Design the plate that carries a laser scanner, a radio and an interface box on a rover's nose. The datum is the scanner's axis at the frame's top; x is across, y to the rear, in mm.
- Load: 50 N at the scanner.
- Frame: 20 wide bearers along y at x = ±115, with M5 nuts at y = -13; a 20 wide crossbar at y = 55, with M5 nuts at x = 14 and 126.
- Scanner foot and its cradle: M4 screws from below at (±20, ±18); two 10.4 spigots at (±33, -19.8).
- Radio: x -138 to -54, y 43 to 88; M4 threads at (-126, 77) and (-66, 77).
- Interface box: x 20 to 120, y 43 to 103; its foot is 130 x 20 about (70, 55), and shares the crossbar's screws.
- Leads plug in under the boxes at (-96, 77) and (70, 77), in wells 16 across.
- A roof sheet starts at y = 43 and must slide off rearwards with both boxes in place.
- 20 a year.

Stiffness under the scanner sets the thickness. The plate spans 230 mm between its screws and is 71.5 mm deep. At 3.04 mm, 50 N bends it by 50 x 230³ / (48 x 70,000 x 167) = 1.1 mm; half the thickness would give eight times that. Flat 5052 sheet, laser-cut, needs no further forming.

The main plate ends at y = 42.5, just ahead of the roof. Only tongues reach back under the two boxes, 76 and 92 mm wide, with a 126 mm wide step under the interface box's foot. They are 2 to 4 mm smaller than the boxes at each edge, so the roof can be notched round them and the boxes still cover the gaps.

A 16 mm slot runs from each lead's socket to the tongue's rear edge. A plugged lead can therefore slip in from behind. The spigot holes are 11 mm, 0.3 mm clear all round, and the screw holes are plain clearance holes.

CAD program (FreeCAD, mm):

```python
"""Deck. Its origin is under the scanner."""

import math
import FreeCAD as App
import Part
from FreeCAD import Vector

PLATE = 3.04
CLEAR = {3: 3.4, 4: 4.5, 5: 5.5, 6: 6.6, 8: 9}
PROFILE = 20
DECK_BEARER_X = 115
MID_HEADER_Y = -285
ROOF_FRONT = -297
DECK_W, DECK_FRONT, DECK_SCREW_Y = 268, -369, -353
SCANNER_Y = -340
SCANNER_SCREWS = [(x, y) for x in (-20, 20) for y in (-18, 18)]
FORK_FLOOR = 44
BLADE_R = 84
BLADE_TURN = 31
BLADE_WAYS = (BLADE_TURN - 180, -BLADE_TURN)
AERIAL_WAY = ((BLADE_R, FORK_FLOOR), (40, 0))
SPIGOT_R = AERIAL_WAY[1][0] - PLATE / 2
SPIGOT_HOLE = 11
RADIO_X, RADIO, RADIO_PITCH, INTERFACE_X, INTERFACE, INTERFACE_FOOT = -96, (84, 45, 24), 60, 70, (100, 60, 60), (130, 20)
TONGUE_INSET = 4
ROOF_WAY_Y = -263
ROOF_WAY = (16, 3)
FOOT = 6
SIDES = (-1, 1)


def polar(r, degrees, *z):
    return (r * math.cos(math.radians(degrees)), r * math.sin(math.radians(degrees)), *z)


INTERFACE_SCREWS = [(INTERFACE_X + s * (INTERFACE[0] / 2 + FOOT), MID_HEADER_Y) for s in SIDES]
RADIO_SCREWS = [(RADIO_X + s * RADIO_PITCH / 2, ROOF_WAY_Y) for s in SIDES]
ROOF_WAYS = [(RADIO_X, ROOF_WAY_Y), (INTERFACE_X, ROOF_WAY_Y)]
TONGUES = [(RADIO_X, RADIO[0] - 2 * TONGUE_INSET, ROOF_FRONT + RADIO[1] - TONGUE_INSET), (INTERFACE_X, INTERFACE[0] - 2 * TONGUE_INSET, ROOF_FRONT + INTERFACE[1] - TONGUE_INSET),
           (INTERFACE_X, INTERFACE_FOOT[0] - TONGUE_INSET, MID_HEADER_Y + (INTERFACE_FOOT[1] - TONGUE_INSET) / 2)]  # middle, width, rear edge


def upright_edges(shape):
    return [e for e in shape.Edges if e.BoundBox.ZLength > PLATE / 2]


def hole(x, y, diameter):
    return Part.makeCylinder(diameter / 2, PLATE + 2, Vector(x, y, -1))


def open_slot(x, y):
    r = ROOF_WAY[0] / 2
    end = y + INTERFACE[1]
    arc = Part.Arc(Vector(x - r, y, -1), Vector(x, y - r, -1), Vector(x + r, y, -1)).toShape()
    sides = Part.makePolygon([Vector(x + r, y, -1), Vector(x + r, end, -1), Vector(x - r, end, -1), Vector(x - r, y, -1)])
    return Part.Face(Part.Wire([arc] + sides.Edges)).extrude(Vector(0, 0, PLATE + 2))


back = ROOF_FRONT - 0.5
deck = Part.makeBox(DECK_W, back - DECK_FRONT, PLATE, Vector(-DECK_W / 2, DECK_FRONT, 0))
# the radio's tongue covers the rear left corner, which stays square
middle = (DECK_FRONT + back) / 2
deck = deck.makeFillet(2, [e for e in upright_edges(deck) if e.CenterOfMass.x > 0 or e.CenterOfMass.y < middle])

front = ROOF_FRONT - PROFILE
tongues = [Part.makeBox(wide, rear - front, PLATE, Vector(x - wide / 2, front, 0)) for x, wide, rear in TONGUES]
deck = deck.multiFuse(tongues).removeSplitter()
deck = deck.makeFillet(1, [e for e in upright_edges(deck) if e.CenterOfMass.y > ROOF_FRONT])

cuts = [hole(s * DECK_BEARER_X, DECK_SCREW_Y, CLEAR[5]) for s in SIDES]
cuts += [hole(x, y, CLEAR[5]) for x, y in INTERFACE_SCREWS]
cuts += [hole(x, y, CLEAR[4]) for x, y in RADIO_SCREWS]
cuts += [open_slot(x, y) for x, y in ROOF_WAYS]  # open slots for the plugs under the boxes
deck = deck.cut(cuts).translated(Vector(0, -SCANNER_Y, 0))

cuts = [hole(x, y, CLEAR[4]) for x, y in SCANNER_SCREWS]
cuts += [hole(*polar(SPIGOT_R, way), SPIGOT_HOLE) for way in BLADE_WAYS]
deck = deck.cut(cuts)

result = deck
Part.show(result)
```
